- Mounts the pusher motor on the end of a drone's tail cone. It has to come out rearward, with the motor on it, for service.
- Datum: the cone's rear end, a round plastic edge of 47 mm outer diameter. Inside it is a bonded sleeve with a 42.1 mm bore, 33 mm deep.
- Three 2.9 mm holes run radially through cone and sleeve, 27 mm ahead of the end, at -25, 90 and 205 degrees, with 90 at the top.
- Motor: 42 mm base, four M3 threads on a 25 mm circle. The shaft end needs 12 mm of free room in the middle.
- Loads: about 40 N of thrust toward the cone, 0.9 N m of torque, vibration.
- Three 2.8 mm motor leads pass through in one silicone sleeve, 8 mm outside and 6.5 mm inside, that keeps them off the metal's edge. Cooling air passes too. The motor runs hot and the plastic mustn't soften.
- 200 per year.

A hot motor on plastic calls for metal between them. I turn a cup from 6061: it draws heat from the motor's base and spreads it over a long sleeve.

A 47 mm flange, 1.4 mm thick, closes on the end of the cone and takes the thrust directly. The three radial screws keep the cup from sliding out and hold the torque, 0.9/0.0209 = 43 N, or 14 N each. Their M2.5 threads are in the cup's wall.

The cup is 41.8 mm in diameter and 33 mm long, so the 0.3 mm of play in its bore lets it tilt by half a degree at most. Between 7 and 21 mm from the end it is relieved to 38 mm. It then slides on two lands, weighs less and touches less plastic. The front land keeps the full 3.1 mm wall for the threads.

The motor bolts to a 3 mm web with a 12 mm centre hole. Of four 8 mm holes between the screws, one takes the leads in their sleeve and three pass the air.

CAD program (FreeCAD, mm):

```python
"""Firewall. A cup that slides out of the tail cone with the pusher once its three screws are out.

The origin is on the flange's front face, drawn 0.1 behind the cone's end; z points rearward and y down."""

import FreeCAD as App
import Part
from FreeCAD import Vector

TAIL_Y = 1186  # station aft of the nose
MOTOR_PCD = 25
FIREWALL_D, FIREWALL_L, FIREWALL_WEB, FIREWALL_FLANGE, FIREWALL_WALL = 41.8, 33, 3, (47, 1.4), 3.1
FIREWALL_WAIST = (38, -21, -7)  # diameter and ends of the relief between its two lands
FIREWALL_SCREW_Y, FIREWALL_SCREWS = 1159, (-25, 90, 205)
ORIGIN, Z_AXIS = Vector(0, 0, 0), Vector(0, 0, 1)


def turned(*outline):
    """Revolves (radius, z) corners about z."""
    points = [Vector(x, 0, z) for x, z in outline]
    face = Part.Face(Part.makePolygon(points + points[:1]))
    return face.revolve(ORIGIN, Z_AXIS, 360)


def firewall_outline():
    r, (flange, lip) = FIREWALL_D / 2, FIREWALL_FLANGE
    waist, z0, z1 = FIREWALL_WAIST
    return [(6, lip), (flange / 2 - 0.3, lip), (flange / 2, lip - 0.3), (flange / 2, 0), (r, 0),
            (r, z1), (waist / 2, z1), (waist / 2, z0), (r, z0), (r, 0.5 - FIREWALL_L), (r - 0.5, -FIREWALL_L),
            (r - FIREWALL_WALL, -FIREWALL_L), (r - FIREWALL_WALL, lip - FIREWALL_WEB), (6, lip - FIREWALL_WEB)]


FIREWALL_TAPS = Vector(FIREWALL_D / 2 - 4, 0, FIREWALL_SCREW_Y - TAIL_Y - 0.1)  # inner end of a tap, before it is turned to its angle
FIREWALL_VENTS = (13.6, 8)  # radius and size of four holes for the leads and for cooling air

motor_hole = Part.makeCylinder(1.7, 10, Vector(MOTOR_PCD / 2, 0, -5))
vent = Part.makeCylinder(FIREWALL_VENTS[1] / 2, 10, Vector(FIREWALL_VENTS[0], 0, -5))
tap = Part.makeCylinder(1.25, 8, FIREWALL_TAPS, Vector(1, 0, 0))

holes = [motor_hole.rotated(ORIGIN, Z_AXIS, a) for a in (0, 90, 180, 270)]
holes += [vent.rotated(ORIGIN, Z_AXIS, a) for a in (45, 135, 225, 315)]
holes += [tap.rotated(ORIGIN, Z_AXIS, -a) for a in FIREWALL_SCREWS]

firewall = turned(*firewall_outline()).cut(holes)

result = firewall
Part.show(result)
```
